Design the input shaft of a manual steering gear. Lengths run along it from under the rack toward the driver.
- Rack: module 2, 20° pressure angle, teeth slanted 10° to the right, seen from above and looking toward the driver. Its pitch line is 12.15 mm above the shaft's axis, which leans 20° the other way from square to the rack.
- One turn moves the rack 55 to 75 mm. Torque: 25 Nm.
- Needle cup: 15 mm bore, from −31 to −19.
- Ball bearing: 20 mm bore, from 27 to 39, fitted from the driver's end and kept by a 1.2 mm retaining ring. It takes thrust both ways.
- Seal from 45 to 52; its lips need a shaft of 19.87 to 20.00 mm.
- The gear runs in a 34 mm chamber.
- Column joint: 3/4 inch, 20-tooth spline, up to 80 mm, with an M8 pinch bolt crossing at 69 mm.
- 10,000 a year.

Ten teeth move the rack 63.8 mm a turn. A rack slant of 10° plus the 20° lean makes the helix 30°, right-handed. So few teeth would be undercut with a profile shift below about 0.13; I use 0.3, which also suits the given pitch line.

The teeth need a hard skin over a tough core, so the steel is 16MnCr5, cold forged, hobbed, case hardened and ground. The spline is left soft.

Beside the gear, a 19 mm neck lies just under the 19.3 mm root diameter and gives the hob 12.5 mm to run out. Next comes a 23.5 mm shoulder for the bearing, which takes 25 / 0.01155 × tan 30° = 1.25 kN of thrust. A groove holds the retaining ring on the other side.

The seal's land is 19.9 mm, within its limits, so the bearing slides over it freely. The pinch bolt's groove leaves 14.5 mm of shaft, which 25 Nm twists with 42 MPa.

The part in FreeCAD (millimetres):

```python
"""Pinion."""

import FreeCAD as App
import Part
from FreeCAD import Vector
from math import acos, atan, cos, degrees, pi, radians, sin, tan

MODULE = 2
TEETH = 10
PRESSURE = 20
HELIX = 30
SHIFT = 0.3
BACKLASH = 0.08
PITCH_R = MODULE * TEETH / 2 / cos(radians(HELIX))
GEAR_HALF = 12
SHAFT_END = 80
NECK_D = 19
COLLAR_D = 23.5
COLLAR_L = 2.5
LAND_D, LAND_AT, LAND_END, LAND_LEAD = 19.9, 43, 52.8, 0.8  # under both lips of the seal, within the 20 h11 of DIN 3760; the bearing passes over it freely
SPLINE_TEETH, SPLINE_D, SPLINE_DEPTH, SPLINE_ANGLE, SPLINE_FROM, SPLINE_LEAD = 20, 19, 1.4, 82, 55, 1.7
PINCH_AT, PINCH_D, PINCH_R = 69, 14.5, 4
CENTRE_D, CENTRE_DEPTH, CENTRE_MOUTH = 2.5, 5, 6
NEEDLE_BORE = 15
NEEDLE_AT = -31
BEARING_W = 12
BEARING_AT = 27
JOURNAL_D = 20.01
RING_AT = BEARING_AT + BEARING_W
SHAFT_RING_T = 1.2
SHAFT_GROOVE_D = 19
SHAFT_GROOVE_W = 1.3
END_PLAY = 0.02  # behind the retaining ring; the spare width of its groove lies under the bearing
SHAFT_GROOVE_AT = RING_AT + SHAFT_RING_T + END_PLAY - SHAFT_GROOVE_W


def on_circle(r, angle):
    return Vector(r * cos(angle), r * sin(angle), 0)


def polygon(*corners):
    return Part.Face(Part.makePolygon([*corners, corners[0]]))


def revolved(*outline):
    """A solid about z, from the corners (r, z) of its half section."""
    return polygon(*(Vector(r, 0, z) for r, z in outline)).revolve(Vector(0, 0, 0), Vector(0, 0, 1), 360)


def taper(length, angle):
    return length * tan(radians(angle))


def interpolated(points):
    curve = Part.BSplineCurve()
    curve.interpolate(points)
    return curve.toShape()


def involute(module, teeth, pressure, helix=0, shift=0, backlash=0):
    """The cross section of a hobbed gear, with a tooth on +x."""
    pitch_r = module * teeth / 2 / cos(radians(helix))
    angle = atan(tan(radians(pressure)) / cos(radians(helix)))
    base, root, tip = pitch_r * cos(angle), pitch_r - (1.25 - shift) * module, pitch_r + (1 + shift) * module
    half = (pi / 2 + 2 * shift * tan(radians(pressure)) - backlash / module) / teeth + tan(angle) - angle
    start = max(base, root)
    flank = [(r, half - tan(acos(base / r)) + acos(base / r)) for r in (start + (tip - start) * (k / 5) ** 1.5 for k in range(6))]
    foot = flank[0][1] + 0.5 * (start - root) / root
    if root < base:
        flank = [(root, foot), *flank]
    edges = []
    for k in range(teeth):
        at, step = 2 * pi * k / teeth, 2 * pi / teeth
        rising = [on_circle(r, at - a) for r, a in flank]
        falling = [on_circle(r, at + a) for r, a in reversed(flank)]
        edges += [
            interpolated(rising),
            Part.Arc(rising[-1], on_circle(tip, at), falling[0]).toShape(),
            interpolated(falling),
            Part.Arc(falling[-1], on_circle(root, at + step / 2), on_circle(root, at + step - foot)).toShape(),
        ]
    return Part.Wire(edges)


def spline_gap():
    """One V of the spline, on +x; it runs out just outside the seal."""
    deep = SPLINE_DEPTH + 0.3
    wide = taper(deep, SPLINE_ANGLE / 2)
    gap = polygon(Vector(0, 0, 0), Vector(deep, -wide, 0), Vector(deep, wide, 0)).extrude(Vector(0, 0, SHAFT_END - SPLINE_FROM))
    runout = polygon(Vector(0, 0, 0), Vector(deep, -wide, 0), Vector(deep, 0, 0)).revolve(Vector(0, 0, 0), Vector(1, 0, 0), 180)
    return gap.fuse(runout)


r, groove, groove_end = JOURNAL_D / 2, SHAFT_GROOVE_D / 2, SHAFT_GROOVE_AT + SHAFT_GROOVE_W
gap, twist = spline_gap(), degrees(GEAR_HALF * tan(radians(HELIX)) / PITCH_R)

shaft = revolved((0, NEEDLE_AT + 1), (NEEDLE_BORE / 2 - 0.7, NEEDLE_AT + 1), (NEEDLE_BORE / 2, NEEDLE_AT + 1.7), (NEEDLE_BORE / 2, -GEAR_HALF),
                 (NECK_D / 2, -GEAR_HALF), (NECK_D / 2, BEARING_AT - COLLAR_L), (COLLAR_D / 2, BEARING_AT - COLLAR_L), (COLLAR_D / 2, BEARING_AT),
                 (r, BEARING_AT), (r, SHAFT_GROOVE_AT), (groove, SHAFT_GROOVE_AT), (groove, groove_end), (r, groove_end), (r, LAND_AT - 0.5),
                 (LAND_D / 2, LAND_AT), (LAND_D / 2, LAND_END), (SPLINE_D / 2, LAND_END + LAND_LEAD), (SPLINE_D / 2, SHAFT_END - SPLINE_LEAD),
                 (SPLINE_D / 2 - SPLINE_LEAD, SHAFT_END), (CENTRE_MOUTH / 2, SHAFT_END),
                 (CENTRE_D / 2, SHAFT_END - (CENTRE_MOUTH - CENTRE_D) / 2), (CENTRE_D / 2, SHAFT_END - CENTRE_DEPTH), (0, SHAFT_END - CENTRE_DEPTH))
pinch = Part.makeTorus(PINCH_D / 2 + PINCH_R, PINCH_R, Vector(0, 0, PINCH_AT))
gaps = [
    gap.translated(Vector(SPLINE_D / 2 - SPLINE_DEPTH, 0, SPLINE_FROM)).rotated(Vector(0, 0, 0), Vector(0, 0, 1), 360 / SPLINE_TEETH * k)
    for k in range(SPLINE_TEETH)
]

sweep = Part.BRepOffsetAPI.MakePipeShell(Part.Wire(Part.makeLine(Vector(0, 0, 0), Vector(0, 0, 2 * GEAR_HALF))))
sweep.setAuxiliarySpine(Part.makeHelix(GEAR_HALF * 360 / twist, 2 * GEAR_HALF, PITCH_R), True, 0)
sweep.add(involute(MODULE, TEETH, PRESSURE, HELIX, SHIFT, BACKLASH))
sweep.build()
sweep.makeSolid()
gear = sweep.shape()
gear.Placement = App.Placement(Vector(0, 0, -GEAR_HALF), App.Rotation(Vector(0, 0, 1), 90 - twist))

result = shaft.cut(pinch).cut(gaps).fuse(gear).removeSplitter()
Part.show(result)
```
